The soft rubber wheel of a stair-climbing robot needs a metal centre. Measure from the rubber's inboard face, outward positive.

1. The rubber is 30 wide with a 68.5 mm bore. Six M6 bolts at radius 61 pull an outer cap against it; the cap has a recess 70.2 across and 2 deep.
2. The axle is 20 mm and ends at 23.5, with a key 6 wide and 20 long that stands 2.5 proud. A 30 mm sleeve on it presses against the hub at 3. A 28 mm washer and a screw head, 7.4 high together, sit at 24.
3. A fixed bearing housing, 57 across, reaches out to 2.
4. Six link pivots with M6 threads sit at radius 70, in line with the bolts, on a face at -10.
5. Torque 40 N m, radial shocks of 957 N, wet use.
6. 160 are needed each year.

Most of this part is round, so it is turned from 6061-T6 in two chuckings; only the star's outline is milled.

The barrel is 70 mm, which stretches the rubber by 2% and keeps it tight. It runs 1.5 mm past the rubber to centre the cap. The cap's recess is 2 mm deep; a barrel that filled it would have no gap at the floor and, if slightly too long, would hold the cap off the rubber. So the barrel stops 0.5 mm short of the floor, at 31.5; the screw head ends at 31.4 and clears the cap too. Inboard, a 10 mm thick star backs the rubber. Each of its six arms has one thread for a cap bolt and one for a link pivot. Six 50 mm scallops take out the metal between them and leave the arms 18 mm wide at the narrowest.

A 60 mm recess lets the hub reach over the fixed housing, with 1.5 mm round it and 1 mm at its end. This brings the wheel closer to its bearings. A 30 mm well outside sinks the washer and screw below the cap.

At 40 N m the key presses with 4000 N. Over 14 x 2.5 mm of straight flank that is 114 MPa, under half of the aluminium's yield.

The part in FreeCAD (millimetres):

```python
"""Hub. The star lies against the tyre's inner face, at z = 0. Each arm is tapped for a cap bolt and a link's pivot."""

import math
import FreeCAD as App
import Part
from FreeCAD import Vector

TYRE_W = 30
BOLTS = 6
BOLT_R = 61
CAP_PILOT = 2
CAP_GAP = 0.5  # from the barrel's end to the floor of the cap's recess, so that the cap seats on the rubber
LINK_PIVOT_R = 70
HUB_D, STAR_D, STAR_T, SCALLOP_D, SCALLOP_R = 70, 156, 10, 50, 68
HUB_BORE, HUB_RECESS_D, HUB_RECESS, HUB_SEAT_L, HUB_WELL_D = 20, 60, 3, 21, 30
KEY_W = 6
HUB_KEY_DEPTH = 2.8
LEAD_IN = 0.5


def polar(radius, degrees):
    return radius * math.cos(math.radians(degrees)), radius * math.sin(math.radians(degrees))


def holes(d, spots, z0, z1):
    return [Part.makeCylinder(d / 2, z1 - z0, Vector(x, y, z0)) for x, y in spots]


def turned(*corners):
    """A solid turned about the z axis from its profile's corners (diameter, z)."""
    points = [Vector(d / 2, 0, z) for d, z in corners]
    profile = Part.Face(Part.makePolygon(points + points[:1]))
    return profile.revolve(Vector(0, 0, 0), Vector(0, 0, 1), 360)


def bolt_circle(radius, count=BOLTS, start=0):
    return [polar(radius, start + 360 * k / count) for k in range(count)]


end, seat_end = TYRE_W + CAP_PILOT - CAP_GAP, HUB_RECESS + HUB_SEAT_L
hub = turned((HUB_RECESS_D, -STAR_T), (STAR_D, -STAR_T), (STAR_D, 0), (HUB_D, 0),
             (HUB_D, end - LEAD_IN), (HUB_D - 2 * LEAD_IN, end), (HUB_WELL_D, end), (HUB_WELL_D, seat_end),
             (HUB_BORE, seat_end), (HUB_BORE, HUB_RECESS + LEAD_IN), (HUB_BORE + 2 * LEAD_IN, HUB_RECESS),
             (HUB_RECESS_D, HUB_RECESS))
hub = hub.cut(holes(SCALLOP_D, bolt_circle(SCALLOP_R, start=180 / BOLTS), -STAR_T, 0))
hub = hub.cut(holes(6, bolt_circle(BOLT_R) + bolt_circle(LINK_PIVOT_R), -STAR_T, 0))
hub = hub.cut(Part.makeBox(HUB_BORE / 2 + HUB_KEY_DEPTH, KEY_W, HUB_SEAT_L, Vector(0, -KEY_W / 2, HUB_RECESS)))

result = hub.removeSplitter()
Part.show(result)
```
